On our tracked mower a gusset outside each side plate props the front of the track beam. It tries to fold the 3 mm side plate, and we need a piece inside that carries this bending up to the lift rail.

Measure from the gusset's plane, forward positive, and up from the side plate's lower edge. The gusset touches the plate from 29 to 98 mm up. The rail's underside is at 150 mm; the rail is 25 mm wide and lies against the plate. An assembly hole of 36 mm has its centre 98 mm behind and 111 mm up, and must stay open.

Worst load is half the machine on the front wheel: 765 N, 90 mm outside the plate, so 69 N m. The mowing deck moves up and down 16 mm inside the plate and can sway 3.6 mm toward it. Mud and wet grass reach this place. Make 3,000 a year.

The moment is greatest at the gusset's top and has to reach the rail from there, so the post widens upward. It is 50 mm wide at the foot and 160 mm under the rail, which spreads the weld along the rail.

At the gusset's top the post is about 121 mm wide. With 6 mm of thickness, 69,000/(121 × 6²/6) = 95 MPa, without counting the side plate. S355 carries that easily. Six millimetres also leave 10 mm to the deck, or 6.4 mm when it sways.

The shape is a flat laser blank, tumbled, welded to plate and rail, and powder-coated. Its foot stops 4 mm above the side plate's edge, which leaves a ledge for the weld. The top reaches 70 mm back and 90 mm forward; the shorter rear side keeps the sloping edge about 20 mm clear of the assembly hole.

CAD program (CadQuery, mm):

```python
"""Side post. Inside a side plate, it takes the front gusset's twist up to the lift rail.

x points forward from the gusset's plane; y points up from the ground, which lies 132 below the side plate's lower edge.
"""

import cadquery as cq

SKIRT_Z = 132  # lower edge of a side plate
GUSSET_T = 6
RAIL_H = 40
RAIL_Z = 302

foot, top = SKIRT_Z + 4, RAIL_Z - RAIL_H / 2
post = (
    cq.Workplane("XY")
    .polyline([(-25, foot), (25, foot), (90, top), (-70, top)])
    .close()
    .extrude(GUSSET_T / 2, both=True)
    .edges("|Z")
    .edges("<Y")
    .fillet(4)
)

result = post
```
